Design the member that closes the top front edge of a hobbing machine's enclosure frame. It joins the two front corner posts, 2,206 mm apart, and holds the edges of two sheets. Its top lies at 2,508 mm above the floor.

Measured from the left post, a middle post supports it from below at 1,653 to 1,733 mm. A beam under the roof meets it from behind at 998 to 1,058 mm. That beam brings at most 58 kg: the dust box and half of the roof sheet. Two bars that carry hoses meet it there too, at 1,108 and 1,428 mm, with 60 N each.

Both sheets lie on top and take M5 screws. Depths are from the frame's front plane:
- the front wall's flange, to 28 mm: screws at a depth of 15 mm, 88, 765, 1,441 and 2,118 mm from the left post;
- the roof, from 29 mm on: screws at 44 mm, 38, 848 and 2,168 mm from the post.

Build rate: 60 machines a year, one in each.

Two sheets meet on this rail, and each needs its own row of screws. That asks for a top at least 44 mm deep plus some edge, so I lay a 60 x 40 x 5 mm hollow section flat, with the 60 mm side up. It is S235, sawn to 2,206 mm.

Laid flat it is only 40 mm high, so I check the long bay between the left post and the middle post. The roof beam's 570 N acts 1,028 mm from one end and 625 mm from the other. That gives 570 x 1,028 x 625 / 1,653 = 221,500 N mm, and over 9,200 mm³ 24 MPa; the hose bars add 3. The sag is under 2 mm, which a roof edge can take.

The 5 mm wall holds an M5 screw by six turns. So the seven holes, four for the wall and three for the roof, are tapped directly into the top.

The part in build123d (millimetres):

```python
"""Front top rail.

The origin lies on the floor, 1488 to the right of the left post's inner face and 688 behind the frame's front plane;
x runs to the right, y to the rear.
"""

from functools import cache
from typing import NamedTuple
from build123d import *

LEFT = (-1, 0, 0)
RIGHT = (1, 0, 0)
REAR = (0, 1, 0)
UP = (0, 0, 1)
BOTH = (-1, 1)
CUT = Mode.SUBTRACT
X0, X1, Y0, Y1, ROOF = -1530, 760, -690, 980, 2510  # outside of the enclosure
SHEET = 2  # guards and cabinet; the inside bend radius is one thickness
BED_TOP = 600


def at(point, way=UP, x=None):
    """A place whose z runs along way."""
    return Plane(point, x or (REAR if way[0] in BOTH else RIGHT), way).location


def inset(pair, by):
    return pair[0] + by, pair[1] - by


def mid(pair):
    return (pair[0] + pair[1]) / 2


def row(first, last, count):
    return [first + (last - first) * k / (count - 1) for k in range(count)]


def block(xs, ys, zs, mode=Mode.ADD, r=0, along=Axis.Z):
    """A box between two values on each axis, its edges along one axis rounded by r."""
    with BuildPart(mode=Mode.PRIVATE) as box:
        with Locations((mid(xs), mid(ys), mid(zs))):
            Box(*(abs(b - a) for a, b in (xs, ys, zs)))
        if r:
            fillet(box.edges().filter_by(along), r)
    add(box.part, mode=mode)


def bores(holes):
    """Several holes at once, each (place, diameter, length) along the z of its place."""
    add([Solid.make_cylinder(d / 2, length, Plane(place)) for place, d, length in holes], mode=CUT)


def turned(profile, place=Location(), mode=Mode.ADD):
    """An outline of (radius, z), revolved about the z of place."""
    with BuildSketch(Plane(place * Plane.XZ.location), mode=Mode.PRIVATE) as half:
        Polygon(*profile, align=None)
    revolve(half.sketch, Axis(place), mode=mode)


def tube(xs, ys, zs, wall):
    """A length of rectangular hollow section, along its longest side."""
    sides = [xs, ys, zs]
    k = max(range(3), key=lambda i: sides[i][1] - sides[i][0])
    along = (Axis.X, Axis.Y, Axis.Z)[k]
    block(*sides, r=2 * wall, along=along)
    block(*(s if i == k else inset(s, wall) for i, s in enumerate(sides)), CUT, wall, along)


PITCH = {4: 0.7, 5: 0.8, 6: 1, 8: 1.25, 10: 1.5, 12: 1.75, 16: 2}
CLEARANCE = {4: 4.5, 5: 5.5, 6: 6.6, 8: 9, 10: 11, 12: 13.5, 16: 17.5}
COUNTERBORE = {4: 8, 5: 10, 6: 11, 8: 15, 10: 18, 12: 20, 16: 26}
CAP_HEAD = {4: (7, 3), 5: (8.5, 4), 6: (10, 5), 8: (13, 6), 10: (16, 8), 12: (18, 10), 16: (24, 14)}  # ISO 4762: diameter, key
BUTTON_HEAD = {4: (7.6, 2.5), 5: (9.5, 3), 6: (10.5, 4), 8: (14, 5)}  # ISO 7380


@cache
def make_screw(d, length, button):
    head, key = (BUTTON_HEAD if button else CAP_HEAD)[d]
    high = 0.55 * d if button else d
    crown = [(head / 2, 0.08 * d), (0.43 * head, 0.3 * d), (0.22 * head, high)] if button else [(head / 2, 0.9 * d), (head / 2 - 0.1 * d, d)]
    with BuildPart() as screw:
        turned([(0, -length), (0.4 * d, -length), (d / 2, 0.1 * d - length), (d / 2, 0), (head / 2, 0), *crown, (0, high)])
        with BuildSketch(Plane.XY.offset(high)):
            RegularPolygon(key / 2, 6, major_radius=False)
        extrude(amount=-0.55 * high, mode=CUT)
    return screw.part


class Screws(NamedTuple):
    d: int
    length: float
    grip: float  # from under the head to the tapped piece
    seats: list  # under the heads, z pointing out
    sink: float = 0  # depth of the counterbore
    button: bool = False
    frame: Location = Location()

    def name(self):
        return f"{'ISO7380' if self.button else 'ISO4762'} M{self.d}x{self.length}"

    def piece(self):
        return f"{'Button' if self.button else 'Cap'} screw M{self.d}x{self.length}"

    def tapped(self):
        """The depth of its holes in the tapped piece."""
        return self.length - self.grip + 3 * PITCH[self.d]

    def placed(self, place):
        return self._replace(seats=[place * seat for seat in self.seats])

    def copies(self):
        return [self.frame * seat * make_screw(self.d, self.length, self.button) for seat in self.seats]


def seats(way, xs, ys, zs):
    """Screw seats at every combination of the coordinates, each one number or several."""
    xs, ys, zs = (v if isinstance(v, (list, tuple)) else [v] for v in (xs, ys, zs))
    return [at((x, y, z), way) for x in xs for y in ys for z in zs]


def sheet_screws(places, grip=SHEET, d=5):
    """Button heads into tapped tube or sheet."""
    return Screws(d, next(n for n in (10, 16, 20, 30) if n >= grip + 1.2 * d), grip, places, button=True)


def clear(*patterns):
    bores([(seat * Pos(0, 0, -p.grip), CLEARANCE[p.d], p.grip) for p in patterns for seat in p.seats] + [(seat, COUNTERBORE[p.d], p.sink) for p in patterns if p.sink for seat in p.seats])


def tap(*patterns):
    bores([(seat * Pos(0, 0, -p.grip - p.tapped()), p.d, p.tapped()) for p in patterns for seat in p.seats])


FRAME_X, FRAME_Y, FRAME_Z = inset((X0, X1), SHEET), inset((Y0, Y1), SHEET), (410, ROOF - SHEET)
TUBE = 60
TUBE_NARROW = 40
TUBE_WALL = 5
LEFT_POSTS, RIGHT_POSTS = (FRAME_X[0], FRAME_X[0] + TUBE_NARROW), (FRAME_X[1] - TUBE_NARROW, FRAME_X[1])
FRONT_POSTS = (FRAME_Y[0], FRAME_Y[0] + TUBE)
BETWEEN_X = inset(FRAME_X, TUBE_NARROW)
TOP_RAILS = (FRAME_Z[1] - TUBE_NARROW, FRAME_Z[1])
LOW_RAILS = (BED_TOP, BED_TOP + TUBE)
ROOF_BEAM = (-490, -430)
FRAME_SCREWS = Screws(10, 25, TUBE_WALL, seats(UP, (mid(LEFT_POSTS), mid(RIGHT_POSTS)), (-560, -200, 200, 480), BED_TOP + TUBE_WALL), TUBE - TUBE_WALL)  # on the lower wall, through a hole in the upper
FLANGE_SCREW = 17
EDGE_SCREW = 46


def end_screws(y, zs):
    return seats(LEFT, X0, y, zs) + seats(RIGHT, X1, y, zs)


FRONT_WALL_SCREWS = sheet_screws(end_screws(Y0 + FLANGE_SCREW, row(1000, 2200, 4)) + seats(UP, row(-1400, 630, 4), Y0 + FLANGE_SCREW, ROOF))
SIDE_LINES = inset((Y0, Y1), EDGE_SCREW)
ROOF_SCREWS = sheet_screws(seats(UP, (-1450, -640, 680), SIDE_LINES, ROOF) + seats(UP, (mid(LEFT_POSTS), mid(ROOF_BEAM), mid(RIGHT_POSTS)), mid(FRAME_Y), ROOF))


def frame_member(xs, ys, zs, *patterns):
    with BuildPart() as member:
        tube(xs, ys, zs, TUBE_WALL)
        if zs == LOW_RAILS:
            clear(FRAME_SCREWS)
        tap(*patterns)
    return member.part


result = frame_member(BETWEEN_X, FRONT_POSTS, TOP_RAILS, FRONT_WALL_SCREWS, ROOF_SCREWS)
```
